A robot's claw has two fingers hung on swinging links. The links are held between two plates, 45 apart, on the end of a square forearm tube. This is the lower plate.

Datum: the middle of the line through the four base pivots, with distances ahead or behind.

- Base pivots: 8 mm pins at 85 and 113 to each side.
- Forearm: 45 wide, beginning 50 behind. Four M5 bolts at 14.5 to each side, 68 and 96 behind, and two 5 mm dowels at 14.5 to each side, 82 behind.
- A guide track lies on top, from 74 ahead to 49 behind, up to 44 wide. M5 screws from below at 15 to each side, 40 ahead and 28 behind.
- The fingers' own plates move at the same level and come back to 82 ahead.
- Load between plate and forearm: 1,400 N lengthwise, when the claw is driven into the ground.
- Mud and knocks; 10 a year.

Everything this plate holds lies in one plane, so it is a flat piece of 5 mm 6061, laser-cut and then reamed where pins and dowels fit.

The outline is a diamond. It is widest at the pivots, with 10 mm of metal outside the outer holes, and narrows to the forearm's width behind. The nose runs to 76 ahead: it supports the whole track and stays 6 mm short of the finger plates. Cutting the corners off saves weight at the end of the arm.

The lengthwise load goes into the two dowels: 700 N each on 5 × 5 mm, or 28 MPa. The bolts and track screws have clearance holes of 5.5 and only clamp. The dowels also fix the pivots' line square to the forearm, which bolts in clearance holes could not do.

CAD program (CadQuery, mm):

```python
"""Lower claw plate."""

import cadquery as cq

SIDES = (1, -1)
TUBE = 45
PLATE_T = 5
PIVOT_X = 85
PIVOT_GAP = 28
PIVOT_D = 8
CLAW_TIP, CLAW_TAIL, CLAW_BOLT_X, CLAW_BOLT_YS = 76, 107, 14.5, (68, 96)
DOWEL_D = 5
TRACK_SCREW_X = 15
TRACK_SCREW_YS = (-40, 28)
CLEAR = {3: 3.4, 4: 4.5, 5: 5.5, 6: 6.6, 8: 9}


def pair_of(span, about):
    return [(about[0] + s * span / 2, about[1]) for s in SIDES]


CLAW_BOLTS = [(s * CLAW_BOLT_X, y) for s in SIDES for y in CLAW_BOLT_YS]
CLAW_DOWELS = pair_of(2 * CLAW_BOLT_X, (0, sum(CLAW_BOLT_YS) / 2))  # reamed through both plates and the forearm together, with the pivots in
BASE_PIVOTS = [(s * x, 0) for s in SIDES for x in (PIVOT_X, PIVOT_X + PIVOT_GAP)]
TRACK_SCREWS = [(s * TRACK_SCREW_X, y) for s in SIDES for y in TRACK_SCREW_YS]
holes = TRACK_SCREWS
d = CLEAR[5]

edge = PIVOT_X + PIVOT_GAP + 14
half = [(15, -CLAW_TIP), (edge, -13), (edge, 15), (27, 76), (TUBE / 2, CLAW_TAIL)]
part = (
    cq.Workplane("XY")
    .polyline(half + [(-x, y) for x, y in half[::-1]])
    .close()
    .extrude(PLATE_T)
    .edges("|Z and (not (<Y or >Y))")
    .fillet(6)
    .edges("|Z and <Y")
    .fillet(12)
    .edges("|Z and >Y")
    .fillet(4)
)
part = (
    part.faces(">Z")
    .workplane(origin=(0, 0, 0))
    .pushPoints(BASE_PIVOTS)
    .hole(PIVOT_D)
    .pushPoints(CLAW_BOLTS)
    .hole(CLEAR[5])
    .pushPoints(CLAW_DOWELS)
    .hole(DOWEL_D)
    .pushPoints(holes)
    .hole(d)
)

result = part
```
